In a desktop robot arm the waist gearmotor turns with the arm, and this part ties its shaft to the fixed base. On the axis it is screwed under a 21 mm hub by four M3 screws on a 14.5 mm circle, and the 8 mm shaft stands 0.5 mm out of the hub's lower face; outside, six M3 screws on a 72 mm circle and a 3 mm dowel at 30° on that circle pass through it, where a seat clamps it to the floor of an 82.05 mm well, open inside 62 mm. It must pass 2.3 N m both ways without play, yet put no more than 5 N on the shaft when that runs 0.1 mm off centre; the bench is 3.5 mm below the hub's face, and 400 are needed a year.

Stiff in torsion and soft sideways suggests thin blades that are pulled lengthwise and bent across. I cut the whole coupling from one 1 mm sheet of 301 spring steel by laser, so there is no joint that could have play.

An island under the hub hangs on two blades inside a square frame, and the frame hangs on two blades at right angles inside the rim. Each pair gives way in one direction. All blades are 1.2 mm wide. The inner pair lies 13.4 mm off the axis, so 2.3 N m puts 2.3 / 0.0268 = 86 N into each, or 72 MPa. With about 27 mm of free length, the pair needs some 3.4 N for 0.1 mm; the longer outer pair needs less.

Inner corners are rounded 0.5 mm, save two: at x = 0, where the arms that carry the inner blades leave the island's round edge, they stay sharp. Each arm is 10.5 mm wide there, and its blade's 86 N puts about 30 MPa on the arm's edge, before the notch is counted; even five times that, 150 MPa, is little for spring-hard 301. The 9 mm centre hole clears the shaft's end, and 3.4 mm holes take the screws and the dowel.

CAD program (OpenSCAD, mm):

```openscad
// Flex plate.

$fn = 192;
eps = 0.01;

M3_CLEAR = 3.4;
BASE_OPENING = 62;
RING_CIRCLE = 72;
FLEX_T = 1;
FLEX_OD = 81.5;
FLEX_HOLE = 9;
FLEX_BLADE = 1.2;
FLEX_GAP = 1.2;
FLEX_CORNER = 0.5;
FLEX_WINDOW = 32;
FLEX_FRAME = 42;
FLEX_ROOT = 4;
FLEX_INSET = 2;
WAIST_HUB_D = 21;
WAIST_HUB_CIRCLE = 14.5;

foot = FLEX_WINDOW / 2 - FLEX_GAP;
window = FLEX_WINDOW / 2;
frame = FLEX_FRAME / 2;

module polar(length, angle) {
    rotate(angle) translate([length, 0]) children();
}

module circle_of(diameter, count, first = 0) {
    for (k = [0 : count - 1])
        polar(diameter / 2, first + k * 360 / count) children();
}

// Round the inner corners, then the outer ones.
module round_corners(r) {
    offset(r = r) offset(delta = -r)
        offset(r = -r) offset(delta = r)
            children();
}

// Frame, rim, feet and blades.
module flexure() {
    difference() {
        circle(d = FLEX_OD);
        circle(d = BASE_OPENING);
    }
    difference() {
        square(FLEX_FRAME, center = true);
        square(FLEX_WINDOW, center = true);
    }
    for (a = [0, 180]) rotate(a) {
        translate([0, -foot]) {
            square([WAIST_HUB_D / 2, foot]);
            square([window - FLEX_INSET, FLEX_ROOT]);
        }
        translate([window - FLEX_INSET - FLEX_BLADE, -foot])
            square([FLEX_BLADE, foot + window + eps]);
        translate([window + FLEX_INSET - FLEX_ROOT, frame - eps])
            square([FLEX_ROOT, FLEX_GAP + FLEX_BLADE + eps]);
        translate([window + FLEX_INSET - FLEX_FRAME, frame + FLEX_GAP])
            square([FLEX_FRAME, FLEX_BLADE]);
    }
}

// The hub meets the feet in sharp corners.
module hub() {
    circle(d = WAIST_HUB_D);
    for (a = [0, 180]) rotate(a)
        translate([0, -WAIST_HUB_D / 2]) square(WAIST_HUB_D / 2);
}

// Island, frame and rim. Blades along y join the island to the frame, and blades along x the frame to the rim.
module flex_outline() {
    difference() {
        union() {
            // The feet are rounded without the hub, so that its own corners stay sharp.
            round_corners(FLEX_CORNER) flexure();
            hub();
        }
        circle(d = FLEX_HOLE);
        circle_of(WAIST_HUB_CIRCLE, 4, 45) circle(d = M3_CLEAR);
        circle_of(RING_CIRCLE, 6) circle(d = M3_CLEAR);
        polar(RING_CIRCLE / 2, 30) circle(d = M3_CLEAR);
    }
}

linear_extrude(FLEX_T) flex_outline();
```
